- Job: the straight middle of an inflated float that carries half of a 38 kg floating race mark.
- Datum: the float's axis, y forward from the craft's middle.
- A bow dome, 250 mm outside, meets it at y = 602. A stern cone, also 250 mm outside, meets it at y = −530.
- Inside each of these joints a tape takes 20 mm of the barrel's length.
- A boat valve needs a 26 mm round hole at y = 530, facing inboard and 10° below level.
- Two arch legs, two saddles, three ring patches and a rubber keel strip are fixed on its outside.
- Load: 0.2 bar inside, all day.
- Environment: salt water, sun, and rubbing against boats.
- Needed: 120 a year.

The barrel only has to hold air and keep its diameter, so it is one rectangular panel of coated fabric, knife-cut and rolled into a tube 1,132 mm long. Its long edges are butted, so that the outside stays smooth for the parts fixed on it. A separate tape 40 mm wide, hot-air welded inside with 20 mm on each edge, closes this seam and carries the pull across it.

At 0.2 bar the skin carries 0.02 N/mm² × 125 mm = 2.5 N/mm round the tube, and half of that along it. The long seam runs along the tube, so it takes the larger pull.

Both ends are cut square, to butt against dome and cone. The 26 mm valve hole lies exactly opposite the long seam, so the valve's weld never crosses it. Cutting the hole in the flat panel, before rolling, places it by the knife and needs no jig.

The model, in OpenSCAD:

```openscad
// Pontoon barrel, drawn with its valve hole up; on the craft it is turned 100 degrees about y, so that the hole faces inboard and the seam outboard.

$fn = 192;

FABRIC = 2;
LAP = 20;  // of a tape on each panel of a butt seam; the dome's straight skirt is as long
PONTOON_D = 250;
DOME_Y = 622;
BARREL_AFT = -530;
BARREL_FORE = DOME_Y - LAP;
VALVE_HOLE = 26;
BARREL_VALVE_Y = 530;

// A rolled panel along y; its seam lies at -z.
module fabric_tube(d, start, end) {
    translate([0, start, 0])
        rotate([-90, 0, 0])
            linear_extrude(height = end - start)
                difference() {
                    circle(d = d);
                    circle(d = d - 2 * FABRIC);
                }
}

difference() {
    fabric_tube(PONTOON_D, BARREL_AFT, BARREL_FORE);
    translate([0, BARREL_VALVE_Y, 0])
        cylinder(d = VALVE_HOLE, h = PONTOON_D);
}
```
